- Links a motor's arm to the lever that swings a robot's leg sideways. Robots take two each, so four a year.
- Datum: the hip roll axis; x outboard, z up, in mm, with the leg straight.
- Motor arm pin: at x = -25.3, z = 21.1.
- Lever pin: at x = -9.9, z = 34.6.
- Both pins are greased steel shoulder screws, 4.45 in diameter. The shoulder is 1.7 long, between the arm's or lever's face and a 6.5 head. The rod must turn freely on both.
- Load: push or pull. The motor stalls at 2.9 N m, and its arm has 6.8 mm of leverage left at the worst stop.
- Slow swinging in a dry room, with hand greasing.

The worst load is 2.9 N m / 6.8 mm = 425 N, and only 1.7 mm of shoulder is free on each pin. That leaves no room for a bearing with side walls, so the rod is its own bearing: phosphor bronze, which runs well on greased steel.

It is cut by laser from 1.5 mm sheet, which leaves 0.2 mm of side play. The pins are 20.5 mm apart. Both eyes are reamed to 4.5 mm in one jig, so their distance is true and the bores are smooth.

Each eye is 7.4 mm across, with 2.9 × 1.5 mm of metal beside the bore: 425 / 4.35 = 98 MPa in tension. Pressure on the pin is 425 / (4.45 × 1.5) = 64 MPa, acceptable for slow swinging. The waist is 5 mm wide and blends into the eyes with 3 mm radii. Over so short a length it will not buckle at this load.

The model, in OpenSCAD:

```openscad
// Hip roll rod, drawn flat: the origin is the centre of the motor arm's eye, x runs to the lever's eye and z through the sheet.

$fn = 96;

ROD_T = 1.5;
ROD_W = 5;
ROD_EYE = 7.4;
ROD_BORE = 4.5;
length = 20.5;
fillet_r = 3;
eps = 0.01;

// Holes down from points on a face that looks along z.
module holes(points, d, depth) {
    for (p = points)
        translate([p[0], p[1], p[2] - depth - eps])
            cylinder(d = d, h = depth + 2 * eps);
}

module plan() {
    offset(r = -fillet_r) offset(delta = fillet_r) {
        translate([0, -ROD_W / 2])
            square([length, ROD_W]);
        for (x = [0, length])
            translate([x, 0])
                circle(d = ROD_EYE);
    }
}

module rod() {
    difference() {
        linear_extrude(height = ROD_T)
            plan();
        holes([[0, 0, ROD_T], [length, 0, ROD_T]], ROD_BORE, ROD_T);
    }
}

rod();
```
